Two thin ball bearings, 70 x 90 x 10 mm, carry a rover's wheel on a fixed 70 mm seat, which ends 37 mm from its shoulder, under the clamping plate, and their inner rings must be held nominally 17 mm apart while a plate clamps the whole row with up to 20 kN. Another distance ring, with an 85 mm bore, turns with the wheel between the outer rings and must match this one in length, or the bearings will be strained or loose. Eight are needed a year.

This ring sets how the bearings run, so its length matters more than anything else. It is nominally 17 mm, but I turn it 18 mm long and face it together with the outer distance ring to suit the actual pair of bearings. A ring of 17 mm is too short for that: 10 + 17 + 10 mm only comes flush with the 37 mm seat, and each bearing may be 0.15 mm narrow, so the row can end 0.3 mm below the seat's end and the plate then clamps the seat instead of the inner rings. Two narrow bearings already need 17.4 mm, and the seat's length has its own tolerance. Both distance rings are faced until the inner row stands 0.1 mm proud of the seat, which leaves them 17.1 to 17.4 mm long on a seat of exactly 37 mm. That cuts away the 0.3 mm chamfer at the faced end, so it is turned again there. I ask the outer ring's designer to make that ring 18 mm long as well.

The bore is 70.2 mm: it slips over the seat and leaves the centring to the bearings. The outside is 75 mm, so it presses on the inner rings only and stays 5 mm clear of the ring turning round it.

Inside the 0.3 mm chamfers the end faces measure about 480 mm², but the bearings' own corners are rounded by 0.6 to 1.3 mm and may leave only about 208 mm² touching, so 20 kN gives up to 96 MPa. Aluminium 6061-T6 takes that easily and saves weight in the wheel. I turn it from tube, which wastes little metal on a 2.4 mm wall.

CAD program (FreeCAD, mm):

```python
"""Inner spacer."""

import FreeCAD as App
import Part
from FreeCAD import Vector

HUB_BEARING, BEARING_Z, SEAL = (70, 90, 10), (8, 35), (75, 90, 7)  # bearings 6814
FACING = 1  # extra length, faced off with the outer spacer until the inner row stands 0.1 proud of its seat

bore = HUB_BEARING[0] + 0.2
outside = SEAL[0]
length = BEARING_Z[1] - BEARING_Z[0] - HUB_BEARING[2] + FACING
edge = 0.3

outline = [
    Vector(bore / 2, 0, 0),
    Vector(outside / 2 - edge, 0, 0),
    Vector(outside / 2, 0, edge),
    Vector(outside / 2, 0, length - edge),
    Vector(outside / 2 - edge, 0, length),
    Vector(bore / 2, 0, length),
]
profile = Part.Face(Part.makePolygon(outline + outline[:1]))

result = profile.revolve(Vector(0, 0, 0), Vector(0, 0, 1), 360)
Part.show(result)
```
